Everything in a microtome stands on this base, in a chamber at -30 °C wiped with ethanol.

Datum: underside, midline, x = 0 at the arm's hinge. The tail, at x = -27, rests on a bar with a 45° face; a level bar at x = 285 has M6 threads at y = ±82. Hinge post and crank pedestal stand at z = 13, over M5 screws at (10, ±11), (152, 63.5) and (222, 63.5). A 16 mm feed sleeve stands at x = 120, and a 12 mm spring at x = 52 from z = 42. A gear turns on the sleeve from z = 22, and its 4 mm stop pin stands at x = 144. The cover, 146.4 mm wide inside, is held by an M4 screw on each side at x = 40, z = 25.

The knife carriage needs a 60° dovetail, 70 mm wide at its top, z = 50, from x = 295 to 401. Its 14 mm nut hangs down to z = 17 and sweeps x = 342 to 386 at y = -15. Its 8 mm screw and a 6.35 mm dial rod run at z = 26, y = -15 and 53. M4 screws at (405, ±42) keep the carriage on its rail.

A jam pushes 730 N up at x = 210, 495 N down at x = 310 and 235 N down at x = 0. 150 a year.

Hinge, crank and knife must keep their places to within a cut, so one piece of 6061 aluminium carries all three. At 150 a year it is milled from solid, then powder coated with the working faces masked.

The floor is 182 mm wide and 13 mm thick. In a jam the moment at the crank is 235 x 210 = 49,400 N·mm, and 49,400/(182 x 13²/6) is about 10 MPa.

From x = 247 forward a plinth rises to z = 38 and carries the dovetail. A pocket from below, with 10 mm corners, houses the carriage screw and dial rod and leaves a 12 mm front wall to guide them. A 16 mm wide slot through the rail lets the nut travel.

The tail's lower edge is cut 5 mm at 45° to sit on its bar. Deep counterbores in the plinth let the mounting screws clamp on 13 mm of metal. A boss with a 13 mm socket, 4 mm deep, keeps the spring in place.

The part in CadQuery (millimetres):

```python
"""Microtome base."""

import math
import cadquery as cq

SIDES = (-1, 1)
PITCH = {3: 0.5, 4: 0.7, 5: 0.8, 6: 1, 8: 1.25}  # ISO metric coarse
CLEAR = {3: 3.4, 4: 4.5, 5: 5.5, 6: 6.6, 8: 9}

BASE_X, BASE_HALF, FLOOR, PLINTH_X, PLINTH, RAIL, RAIL_HALF = (-27, 410), 91, 13, 247, 38, 50, 35
MOUNT_X = 285
MOUNT_Y = 82
END_SCREWS = [(405, s * 42) for s in SIDES]
HEEL = 5
LONG_LEG = 120
PEDESTAL_SCREWS, POST_SCREWS = [(152, 63.5), (222, 63.5)], [(10, s * 11) for s in SIDES]
GEAR_Z = 26
GEAR_W = 8
HELIX = 45
WHEEL_TEETH = 60
PINION_TEETH = 15
DIAL_Y = (WHEEL_TEETH + PINION_TEETH) / 2 / math.cos(math.radians(HELIX))
STOP_R = 24
SPRING_X = 52
SPRING_Z = (42, 80)
CARRIAGE_RANGE = (-7, 23)
LEAD_Y = -15
LEAD_NUT_X = 356
LEAD_NUT_D = 14
COVER_HALF = 76.2
COVER_T = 3
COVER_SCREW = (40, 25)


def block(x0, x1, y0, y1, z0, z1):
    return cq.Workplane("XY", origin=(x0, y0, z0)).box(x1 - x0, y1 - y0, z1 - z0, centered=False)


def rods(places, d, z0, z1):
    """Upright cylinders at (x, y) places."""
    return cq.Workplane("XY", origin=(0, 0, z0)).pushPoints(places).circle(d / 2).extrude(z1 - z0)


def rod_x(y, d, x, length):
    """A cylinder along x at the gears' height."""
    return cq.Workplane("YZ", origin=(x, y, GEAR_Z)).circle(d / 2).extrude(length)


MOUNTS = [(MOUNT_X, s * MOUNT_Y) for s in SIDES]  # both lie under the opening in the chamber's roof
STOP_PIN, STOP_BORE = (LONG_LEG + STOP_R, 0), 3.97
LEAD_SLOT = [LEAD_NUT_X + k + s * LEAD_NUT_D / 2 for k, s in zip(CARRIAGE_RANGE, SIDES)]
FRONT_WALL = BASE_X[1] - 12

lug = COVER_HALF - COVER_T

# The rail's section, (y, z), with 60 degree flanks
foot = RAIL_HALF - (RAIL - PLINTH) * math.tan(math.radians(30))
rail = (
    cq.Workplane("YZ", origin=(PLINTH_X, 0, 0))
    .polyline([(-foot, PLINTH), (foot, PLINTH), (RAIL_HALF, RAIL), (-RAIL_HALF, RAIL)])
    .close()
    .extrude(BASE_X[1] - PLINTH_X)
)
lugs = (
    cq.Workplane("XY", origin=(0, 0, FLOOR))
    .pushPoints([(COVER_SCREW[0], s * (lug - 6)) for s in SIDES])
    .rect(20, 12)
    .extrude(PLINTH - FLOOR)
    .edges("|Z")
    .fillet(3)
)
base = (
    block(*BASE_X, -BASE_HALF, BASE_HALF, 0, FLOOR)
    .edges("<X and <Z")
    .chamfer(HEEL)
    .union(block(PLINTH_X, BASE_X[1], -BASE_HALF, BASE_HALF, FLOOR, PLINTH))
    .union(rail)
    .union(rods([(LONG_LEG, 0)], 30, FLOOR, GEAR_Z - GEAR_W / 2 - 0.1))
    .union(rods([(SPRING_X, 0)], 22, FLOOR, SPRING_Z[0] + 4))
    .union(lugs)
)

# Hollow under the plinth, and the lead nut's slot
base = base.cut(
    block(PLINTH_X + 12, FRONT_WALL, -32, 66, 0, PLINTH - 5).edges("|Z").fillet(10)
).cut(
    block(*LEAD_SLOT, LEAD_Y - 8, LEAD_Y + 8, 0, RAIL).edges("|Z").fillet(6.9)
)

# Upright holes
screws = PEDESTAL_SCREWS + POST_SCREWS
base = (
    base.cut(rods([(SPRING_X, 0)], 13, SPRING_Z[0], SPRING_Z[0] + 4))
    .cut(rods([(LONG_LEG, 0)], 16, 0, GEAR_Z))
    .cut(rods([(LONG_LEG, 0)], 20, 0, 7.5))
    .cut(rods([STOP_PIN], STOP_BORE, 0, FLOOR))
    .cut(rods(MOUNTS, CLEAR[6], 0, PLINTH))
    .cut(rods(MOUNTS, 11, FLOOR, PLINTH))
    # Blind threads, with the tap drill three pitches deeper
    .cut(rods(END_SCREWS, 4, PLINTH - 10, PLINTH))
    .cut(rods(END_SCREWS, 4 - PITCH[4], PLINTH - 10 - 3 * PITCH[4], PLINTH))
    .cut(rods(screws, CLEAR[5], 0, FLOOR))
    .cut(rods(screws, 10, 0, 6))
)

# Holes through the plinth's end walls
base = (
    base.cut(rod_x(LEAD_Y, 8.1, BASE_X[1], -12))
    .cut(rod_x(DIAL_Y, 6.5, BASE_X[1], -12))
    .cut(rod_x(DIAL_Y + 23, 2, BASE_X[1], -2))  # the dial's index
    .cut(rod_x(DIAL_Y, 8, PLINTH_X, 12))
)

# Cover screws, inward from each side
for s in SIDES:
    base = base.cut(
        cq.Workplane("XZ", origin=(COVER_SCREW[0], s * lug, COVER_SCREW[1])).circle(2).extrude(s * 12)
    )

result = base
```
